We need the lid that closes the filling opening in a chiller's steel top. The opening is 191.6 x 177.6 mm with 1 mm corners, and a ledge 1.2 mm below the top face supports the lid. Measured from the centre, the ledge is open between x = ±90 and from y = -44 to 64. Two bought slide latches snap into cut-outs of 40 x 23; each has a tongue whose tip is 29 mm from the latch's centre and withdraws by 6 mm. The lid is lifted out by hand, should lie flush, and must take 100 N from a leaning hand. It sees splashes of water. 300 a year.

Flush on a ledge 1.2 mm down means 1.2 mm sheet, so this is a flat DC01 blank, laser cut and powder coated, with no folds. At 190 x 176 mm it has 0.8 mm of gap all round, which leaves room for the coating on both edges.

The latches decide their own place. With their centres at x = ±66 the tongues reach 95 and catch the ledge by 5 mm. Withdrawn, they stand at 89 and clear it by 1 mm.

The cut-outs also make the weakest section: 190 - 80 = 110 mm of sheet across the 108 mm span. A central 100 N gives 100 × 108 / 4 = 2,700 N mm, and 2,700 / (110 × 1.2² / 6) = 102 MPa. That stays elastic, even without counting the support at the ends.

CAD program (FreeCAD, mm):

```python
"""Hatch."""

import FreeCAD as App
import Part
from FreeCAD import Vector

SIDES = (-1, 1)
SHEET = 1.2
HATCH_SIZE = (190, 176)
LATCH_OFFSET = 66
LATCH_CUTOUT = (40, 23)


def block(size, height, at=(0, 0)):
    """A rectangle centred on a point, extruded along z."""
    corner = Vector(at[0] - size[0] / 2, at[1] - size[1] / 2, 0)
    return Part.makeBox(size[0], size[1], height, corner)


hatch = block(HATCH_SIZE, SHEET)
upright = [e for e in hatch.Edges if e.BoundBox.ZLength > SHEET / 2]
hatch = hatch.makeFillet(1, upright)
for side in SIDES:
    hatch = hatch.cut(block(LATCH_CUTOUT, SHEET, (side * LATCH_OFFSET, 0)))

result = hatch
Part.show(result)
```
